On each side of a gantry, this part joins a sliding carriage to a cross beam of two parallel profiles, each 40 mm high and 20 mm deep, and it must hold them parallel and square to the travel under a tipping moment of up to 17 N m. The carriage's top is 48 mm wide and 65 mm long, with M4 threads 12 mm deep on a 25 mm square centred 31 mm from its rear end; the beam's flat back stands 8 mm ahead of that end, with the profiles' centre lines 31.5 and 80 mm above the carriage, and each back has two slots for M4 nuts 10 mm above and below its centre line. Parts in front of the beam come down to 11.5 mm above the carriage, moving ones to 7.5 mm along its inner edge, one cable clip needs an M4 thread between the profiles, and 600 pieces are wanted a year.

Parallel profiles are the hard part, so both rest on ledges of one piece, cut in one set-up together with the face between them. Two separate brackets would add their errors.

The piece is sawn from 6061-T6 stock angle and milled, 45 mm wide. A lip 1.5 mm high drops behind the carriage's end and squares the upright before the screws are tight.

The foot is 6 mm thick, which clears the moving parts by 1.5 mm. With 4 mm screw heads on it, it stays below the 11.5 mm limit. Even if the whole 17 N m passed through its rear hole line, 36 x 6 mm, the stress would be 79 MPa.

The post is 12 mm thick. Its eight counterbores are 6 mm deep, and at the lowest pair 17 N m gives 17,000 / (29 x 12² / 6) = 24 MPa. The lower ledge reaches 6 mm under its profile, the upper one 3 mm. The clip's thread is 8 mm deep in the post's back.

CAD program (build123d, mm):

```python
"""Upright, drawn in its carriage's frame: y from the carriage's front end to the rear, z up from 71.5 mm below the carriage's top."""

from build123d import *

PLATE_T = 8
M3 = 3
M4, M4_CLEAR, M4_SINK = 4, 4.5, 8
CORE = {M3: 2.5, M4: 3.3}  # tap drills
RUN_OUT = 2  # drilled beyond a blind thread
REGISTER = 1.5  # height of the lips that square one axis to the next
PROFILE_W = 40
SLOT_X = 10
CARRIAGE_W = 48
CARRIAGE_L = 65
CARRIAGE_TOP = 71.5
TOOL_Y = 34
TOOL_PITCH = 25


def grid(across, along, x=0, y=0):
    return [(x + i * across / 2, y + j * along / 2) for i, j in ((-1, -1), (1, -1), (1, 1), (-1, 1))]


TOOL_HOLES = grid(TOOL_PITCH, TOOL_PITCH, y=TOOL_Y)
X_AT = 172
BEAM_Y = X_AT + CARRIAGE_L - PLATE_T  # back of the beam's profiles on the gantry, where the carriage's front end is at X_AT
BEAM_Z = 103
BEAM_PITCH = CARRIAGE_W + 0.5  # each profile carries a carriage of the same width, and the two don't touch
UPPER_Z = BEAM_Z + BEAM_PITCH
BEAM_MID = (BEAM_Z + UPPER_Z) / 2
UPRIGHT_W, FOOT_Y, FOOT_TOP = 45, 4, 77.5
POST_Y, POST_T, POST_TOP = BEAM_Y - X_AT, 12, 169
POST_BACK = POST_Y + POST_T
LOWER_LEDGE, UPPER_LEDGE = BEAM_Z - PROFILE_W / 2, UPPER_Z - PROFILE_W / 2
LOWER_REACH, UPPER_REACH, UPPER_LEDGE_H = 6, 3, 7
UPRIGHT_SINK, UPRIGHT_THREAD = 6, 8
UPRIGHT_HOLES = [p for z in (BEAM_Z, UPPER_Z) for p in grid(TOOL_PITCH, 2 * SLOT_X, y=z)]
UPRIGHT_CLIP_X = 15
HANGING = (Align.CENTER, Align.CENTER, Align.MAX)
CORNER = (Align.MIN, Align.MIN)


def beyond(y):
    """The plane across the part at y, seen from the rear: it faces +Y, its x points to -X and its y up."""
    return Plane((0, y, 0), (-1, 0, 0), (0, 1, 0))


def on(plane, points):
    return [plane.location * Pos(*p) for p in points]


def blind_thread(d, depth):
    with BuildPart() as hole:
        Cylinder(d / 2, depth, align=HANGING)
        Cylinder(CORE[d] / 2, depth + RUN_OUT, align=HANGING)
    return hole.part


clip_thread = blind_thread(M4, UPRIGHT_THREAD)
with BuildPart() as angle:
    with BuildSketch(Plane.YZ):
        for front, top in ((FOOT_Y, FOOT_TOP), (POST_Y - LOWER_REACH, LOWER_LEDGE), (POST_Y, POST_TOP)):
            with Locations((front, CARRIAGE_TOP)):
                Rectangle(POST_BACK - front, top - CARRIAGE_TOP, align=CORNER)
        with Locations((POST_Y, UPPER_LEDGE)):
            Rectangle(UPPER_REACH, UPPER_LEDGE_H, align=Align.MAX)
        with Locations((POST_BACK, CARRIAGE_TOP)):  # the lip behind the carriage
            Rectangle(POST_BACK - CARRIAGE_L, REGISTER, align=Align.MAX)
    extrude(amount=UPRIGHT_W / 2, both=True)
    with Locations(*on(Plane.XY.offset(FOOT_TOP), TOOL_HOLES)):
        Hole(M4_CLEAR / 2)
    with Locations(*on(beyond(POST_BACK), UPRIGHT_HOLES)):
        CounterBoreHole(M4_CLEAR / 2, M4_SINK / 2, UPRIGHT_SINK)
    with Locations(*on(beyond(POST_BACK), [(-UPRIGHT_CLIP_X, BEAM_MID)])):
        add(clip_thread, mode=Mode.SUBTRACT)

result = angle.part
```
